Forearm of a robot carrying 7 kg, 156 mm beyond its wrist axis. Datum: the roll joint's flange face and axis (x); y runs parallel to the wrist axis.

- Roll flange: 28 mm spigot, six M4 on a 38 mm circle, 4 mm dowel. The screws go in from inside the forearm.
- Wrist axis at x = 291. The wrist is 58 mm wide, 43 mm in radius, and swings ±120°.
- Wrist reducer at +y: flange 62 × 10 mm, seated at y = 42; nose 48 mm; eight M3 on 56 mm.
- Opposite: a bearing of 65 mm outside, y = −33 to −40, free to float.
- Servo, 40 mm square, 88 mm long, parallel to the wrist axis at x = 168, mounting plane y = 54.
- Camera box: M4 at x = 141 (z ±24), 221 (z 27) and 235 (z −27), on −y.
- Camera socket M16 × 1.5 at x = 133, facing +z.
- A toothed belt joins servo and reducer outside the +y cheek; its cover takes M4 at x = 126.5 (z ±26) and 263 (z ±31).
- Two leads run on into the wrist through the −y cheek, under a cover with M3 at x = 255 (z ±32).
- Cable plugs inside must be reachable.
- 200 a year, indoors.

The servo, the cables and the roll screws all sit inside, so this is a hollow body ending in a fork. I sand cast it in A356-T6, flat, round one core that also forms the fork. The section changes from round at the root to nearly square at the fork, with walls of mostly 5 to 8 mm and 1.5° of draft.

The fork gap is 62 mm, 2 mm clear of the wrist on each side. The +y cheek is 23 mm thick and takes the reducer in a stepped bore. The −y cheek is 15 mm and bored 65 mm right through, so the bearing floats and can be fitted from outside.

A 50 mm hole behind the fork lets a long driver reach the M4 screws, whose washers span 47 mm. Two ribs beside it feed the thinner cheek as it freezes. A 62 × 44 mm hatch opens over the plugs, with two bosses beneath for cable clamp and earth.

The model, in CadQuery:

```python
"""Forearm. x = 0 is the elbow, 139 mm before the roll flange's face, so every x here is 139 more than in the brief; y and z are the same. J4 is the roll joint, J5 the wrist axis, J6 the tool's own roll beyond it."""

import math
import cadquery as cq

J4_FACE = 139  # elbow to the J4 output face
FOREARM = 430  # elbow to the wrist centre
STOCK = 2  # on machined faces of castings
WALL = 5.5  # of the castings, which are heat treated to T6
DRAFT = 1.5
LEAD_IN = 0.5
SLIP = 0.04  # play of a pilot or a bonded seat
PITCH = {3: 0.5, 4: 0.7, 16: 1.5}
ZERO_NOTCH = (5, 8, 3, 1.7)  # width, depth, length and corner of the notches that line up across each seam at zero, and take a 5 mm key between their flanks for mastering
DRILL_POINT = 140

# J4 output flange
SPIGOT_D = 28
LINK_PCD, LINK_COUNT, LINK_CLEAR = 38, 6, 4.5  # screws of the next link
LINK_FLOOR = 10
DOWEL_D = 4.02
HEAD_SEAT = LINK_PCD + 9 + 1  # round the washers

GRIP_REACH = 12  # from the harness clamp's screw to the middle of the bundle
POST_STUD = 8
PLUG_THREAD = 16
ROOT_R = 51
NEAR_FACE, FAR_FACE, FLATS_X, THROAT_X, FORK = -46, 54, 255, 362, 31
FOREARM_ROWS = [(J4_FACE - STOCK, -51, 51, 51, 2), (175, -50, 50, 49.5, 2.15), (213, -49.5, 52.5, 47.5, 2.8), (251, -49, 56, 46, 3.9), (289, -49, 57, 45, 4.5), (327, -49, 57, 44.5, 4.6), (365, -49, 57, 44, 4.6)]  # x, y from and to, half height, fullness
FOREARM_ROOM = [(150.5, -45, 45, 45, 2), (205, -44, 46, 42.5, 2.5), (FLATS_X, -41, 46, 40.5, 4.2), (THROAT_X - 6, -39, 46, 39, 4.6)]
FEED_RIB = (19, 26)  # length, and distance from the axis, of the two ribs behind the throat, through which the near cheek is fed as it freezes
NEAR_CHEEK_R, FAR_CHEEK_R, LAND, THROAT_D, CHEEK_CORE_D = 45, 41, 1.6, 50, 38
J5_CASE_D = 62
J5_NOSE_D = 48
J5_SHELF = 42
J5_PCD = 56
BELT_CENTRES = 123
J5_MOTOR_X = FOREARM - BELT_CENTRES
J5_MOTOR_W = 40
LEAD_NOTCH = (24, 14)  # beside the J5 motor, for its leads and their plugs
HATCH_X, HATCH, HATCH_COVER, HATCH_SCREWS = 212, (62, 44), (82, 56), [(x, y) for x in (-36, 36) for y in (-23, 23)]  # over the plugs of J5 and J6, on the far side
BOSS_X, BOSS_Y = 191, -33  # two bosses under the hatch, for the harness clamp and the earth screw
MOTOR_PLATE_SLOTS = [(x, y) for x in (-29, 29) for y in (-14, 14)]
BELT_COVER_SCREWS = [(265.5, 26), (265.5, -26), (402, 31), (402, -31)]
WRIST_COVER_SCREWS = [(394, 32), (394, -32)]
TAIL_X = 336
CHANNEL = (TAIL_X + 5, 16, 7)
CHANNEL_Z = -12
J5_BEARING_D = 65
J5_ZERO, GAUGE_D = (0, 38), 3  # at zero a gauge pin goes through the near cheek into the wrist
BRACKET_SCREWS = [(280, 24), (280, -24), (360, 27), (374, -27)]
OUTLET_X, OUTLET_Z = 272, 43.5


def sin(a):
    return math.sin(math.radians(a))


def cos(a):
    return math.cos(math.radians(a))


def polar(r, a, x=0.0, y=0.0):
    return x + r * cos(a), y + r * sin(a)


def circle_of(pcd, count, first=0.0):
    return [polar(pcd / 2, first + 360 * k / count) for k in range(count)]


def across(y, x=0.0):
    """A face at y that looks along +y."""
    return cq.Plane((x, y, 0), (1, 0, 0), (0, 1, 0))


def facing_near(y, x=0.0):
    """A face at y that looks along -y."""
    return cq.Plane((x, y, 0), (1, 0, 0), (0, -1, 0))


def revolved(profile, face, at=((0, 0),)):
    """(radius, z) corners revolved about the normal of a face, at each of the points."""
    body = cq.Workplane("XZ").polyline(profile).close().revolve(360, (0, 0, 0), (0, 1, 0)).val()
    return cq.Workplane(face).pushPoints(list(at)).eachpoint(lambda loc: body.moved(loc), True)


def hull(face, circles):
    """The outline that a band takes round circles (x, y, radius), listed anticlockwise."""
    normals = []
    for (ax, ay, ra), (bx, by, rb) in zip(circles, circles[1:] + circles[:1]):
        normals.append(math.degrees(math.atan2(by - ay, bx - ax) - math.acos((ra - rb) / math.hypot(bx - ax, by - ay))))
    band = cq.Workplane(face)
    for k, (x, y, r) in enumerate(circles):
        first, sweep = normals[k - 1], (normals[k] - normals[k - 1]) % 360
        start = polar(r, first, x, y)
        band = band.lineTo(*start) if k else band.moveTo(*start)
        band = band.threePointArc(polar(r, first + sweep / 2, x, y), polar(r, first + sweep, x, y))
    return band.close()


def tapped(face, at, m, depth, through=False):
    pitch = PITCH[m]
    core = round(m - pitch + 0.01, 1) / 2
    worked = depth + through * 2 * pitch  # how deep the last tool goes
    drilled = worked + 2 * pitch
    tip = drilled + core / math.tan(math.radians(DRILL_POINT / 2))
    return revolved([(0, 0), (m / 2, 0), (m / 2, -worked), (core, -worked), (core, -drilled), (0, -tip)], face, at)


def bore(face, steps):
    """A stepped bore of (diameter, depth) from its face, with a lead-in."""
    profile, z = [(0, 0), (steps[0][0] / 2 + LEAD_IN, 0)], -LEAD_IN
    for d, depth in steps:
        profile += [(d / 2, z), (d / 2, -depth)]
        z = -depth
    return revolved([*profile, (0, z)], face)


def drilled(face, at, d, depth):
    return cq.Workplane(face).pushPoints(at).circle(d / 2).extrude(-depth)


def facing(face, w, h, rise=STOCK + 0.5):
    """A flat, w by h, cleared of the stock that rises above it."""
    return cq.Workplane(face).rect(w, h).extrude(rise)


def pocket(face, x, y, w, h, r, depth):
    """A pocket or window in a near or far face, w by h with corner radius r."""
    return cq.Workplane(face).center(x, y).rect(w, h).extrude(-depth).edges("|Y").fillet(r)


def forearm_section(x, y0, y1, half, fullness):
    """Round at the root, nearly square at the fork; both halves lean in from the parting at y = 0."""
    section = cq.Workplane("YZ", origin=(x, 0, 0))
    for y in (y0, y1):
        points = []
        for a in range(0, 181, 15):
            reach = (abs(cos(a)) ** fullness + sin(a) ** fullness) ** (-1 / fullness) if a % 180 else 1
            points.append((y * reach * sin(a), (half - abs(y) * reach * sin(a) * sin(DRAFT)) * reach * cos(a)))
        section = section.spline(points, tangents=[(y, -abs(y) * sin(DRAFT)), (-y, -abs(y) * sin(DRAFT))])
    return section.wire().val()


def lofted(rows):
    return cq.Workplane(obj=cq.Solid.makeLoft([forearm_section(*row) for row in rows]))


def cheek(r, back):
    return [(FOREARM, 0, r), (THROAT_X - 14, back - 14, 14), (THROAT_X - 14, 14 - back, 14)]


J4_FLOOR = cq.Plane((J4_FACE, 0, 0), (0, 0, 1), (-1, 0, 0))
NEAR, FAR = facing_near(NEAR_FACE), across(FAR_FACE)
OUTLET_FACE = cq.Plane((OUTLET_X, 0, OUTLET_Z), (1, 0, 0), (0, 0, 1))
HATCH_FACE, BOSS_FACE = across(FAR_FACE, HATCH_X), across(BOSS_Y, BOSS_X)
BOSSES = [(0, side * GRIP_REACH) for side in (-1, 1)]
J5_POINTS = circle_of(J5_PCD, 8, 22.5)
BELT_COVER = [(FOREARM, 0, FAR_CHEEK_R - LAND), (FLATS_X + 14, 22, 11), (FLATS_X + 14, -22, 11)]


def forearm_skin():
    nose, *sides = cheek(FAR_CHEEK_R, 41)
    land = [(x, y, r + LAND) for x, y, r in BELT_COVER[1:]]  # under the whole of the belt cover's gasket
    hatch_pad = (
        cq.Workplane(facing_near(FAR_FACE + STOCK, HATCH_X))
        .placeSketch(cq.Sketch().rect(HATCH_COVER[0] + 2, HATCH_COVER[1] + 2).vertices().fillet(6))
        .extrude(FAR_FACE / 2, taper=-DRAFT)
    )
    return (
        lofted(FOREARM_ROWS)
        .union(hull(facing_near(0), cheek(NEAR_CHEEK_R, 41)).extrude(STOCK - NEAR_FACE, taper=DRAFT))
        .union(hull(across(0), [nose, sides[0], *land, sides[1]]).extrude(FAR_FACE + STOCK, taper=DRAFT))
        .union(hatch_pad)
    )


def forearm_room():
    ribs = (
        cq.Workplane(facing_near(FAR_FACE, THROAT_X))
        .rarray(1, 2 * FEED_RIB[1] + ROOT_R, 1, 2)
        .rect(2 * FEED_RIB[0], ROOT_R)
        .extrude(2 * FAR_FACE)
        .edges("|Y")
        .fillet(3)
    )
    reach = NEAR_CHEEK_R + 2
    fork_gap = cq.Workplane("XY", origin=(THROAT_X, 0, 0)).box(FOREARM + reach - THROAT_X, 2 * FORK, 2 * reach, centered=(False, True, True))
    return (
        lofted(FOREARM_ROOM)
        .cut(revolved([(0, -6.5), (11, -6.5), (17, 0), (0, 0)], OUTLET_FACE))  # pad under the outlet
        .cut(revolved([(0, -16), (6.5, -16), (5.5, STOCK), (0, STOCK)], BOSS_FACE, BOSSES))
        .cut(ribs)
        .union(pocket(across(FAR_FACE + STOCK - WALL), HATCH_X, 0, HATCH[0] - 2 * STOCK, HATCH[1] - 2 * STOCK, 6, FAR_FACE / 2))
        .union(cq.Workplane("YZ", origin=(J4_FACE - STOCK - 1, 0, 0)).circle(SPIGOT_D / 2 - 1.5 * STOCK).extrude(STOCK + 21))
        .union(cq.Workplane("YZ", origin=(THROAT_X - 12, 0, 0)).circle(THROAT_D / 2).extrude(17))
        .union(fork_gap)
        .union(cq.Workplane(facing_near(FAR_FACE + STOCK + 1, FOREARM)).circle(CHEEK_CORE_D / 2).extrude(FAR_FACE - NEAR_FACE + 2 * STOCK + 2))
    )


skin = forearm_skin()
room = forearm_room()
link = skin.cut(room)

# Face, pilot bore, screw holes and dowel hole by which the link sits on the output flange
width, depth, length, corner = ZERO_NOTCH
notch = (
    cq.Workplane("XY", origin=(J4_FACE, ROOT_R + (width - depth) / 2, 0))
    .box(length, depth + width, width, centered=(False, True, True))
    .edges("|X")
    .fillet(corner)
)
link = (
    link.cut(facing(J4_FLOOR, 2 * ROOT_R + 4, 2 * ROOT_R + 4))
    .cut(bore(J4_FLOOR, [(SPIGOT_D, LINK_FLOOR + 1.5)]))
    .cut(drilled(J4_FLOOR, circle_of(LINK_PCD, LINK_COUNT, 180 / LINK_COUNT), LINK_CLEAR, LINK_FLOOR + 1.5))
    .cut(drilled(J4_FLOOR, [(LINK_PCD / 2, 0)], DOWEL_D, LINK_FLOOR + 1.5))
    .cut(cq.Workplane("YZ", origin=(J4_FACE + LINK_FLOOR, 0, 0)).circle(HEAD_SEAT / 2).extrude(4))  # seat for screw heads, cut from behind
    .cut(notch)
)

# Far side
length = FOREARM + NEAR_CHEEK_R + 2 - FLATS_X
motor = across(FAR_FACE, J5_MOTOR_X)
link = (
    link.cut(facing(across(FAR_FACE, FLATS_X + length / 2), length, 96, 4))
    .cut(bore(across(FAR_FACE, FOREARM), [(J5_CASE_D + SLIP, FAR_FACE - J5_SHELF), (J5_NOSE_D + 1, FAR_FACE - FORK)]))
    .cut(tapped(across(J5_SHELF, FOREARM), J5_POINTS, 3, 7.5))
    .cut(pocket(motor, 0, 0, J5_MOTOR_W + 8, J5_MOTOR_W + 3, 5, 11))
    .cut(pocket(motor, -J5_MOTOR_W / 2 - 7, 0, *LEAD_NOTCH, 5, 11))
    .cut(facing(HATCH_FACE, HATCH_COVER[0] + 4, HATCH_COVER[1] + 6))
    .cut(pocket(HATCH_FACE, 0, 0, *HATCH, 7, 20))
    .cut(tapped(HATCH_FACE, HATCH_SCREWS, 3, 7.5))
    .cut(cq.Workplane(BOSS_FACE).pushPoints(BOSSES).circle(6).extrude(STOCK))
    .cut(tapped(BOSS_FACE, BOSSES, 4, POST_STUD + 1.5))
    .cut(tapped(motor, MOTOR_PLATE_SLOTS, 3, 10, True))
    .cut(tapped(FAR, BELT_COVER_SCREWS[:2], 4, 14, True))
    .cut(tapped(FAR, BELT_COVER_SCREWS[2:], 4, 9))
)

# Near side
near = facing_near(NEAR_FACE, FOREARM)
start, width, depth = CHANNEL
link = (
    link.cut(facing(facing_near(NEAR_FACE, FLATS_X + length / 2), length, 96, 4))
    .cut(bore(near, [(J5_BEARING_D, -NEAR_FACE - FORK)]))
    .cut(drilled(near, [J5_ZERO], GAUGE_D, -NEAR_FACE - FORK + 1))
    .cut(pocket(NEAR, (start + FOREARM - 15) / 2, CHANNEL_Z, FOREARM - 15 - start, width, 5, depth))
    .cut(pocket(NEAR, start + 7.5, CHANNEL_Z, 15, width, 5, 10))
    .cut(tapped(NEAR, WRIST_COVER_SCREWS, 3, 7))
    .cut(tapped(NEAR, BRACKET_SCREWS[:2], 4, 9, True))
    .cut(tapped(NEAR, BRACKET_SCREWS[2:], 4, 9))
)

# Outlet
link = (
    link.cut(cq.Workplane(OUTLET_FACE).circle(11).extrude(3))
    .cut(tapped(OUTLET_FACE, [(0, 0)], PLUG_THREAD, 6.5, True))
)

result = link
```
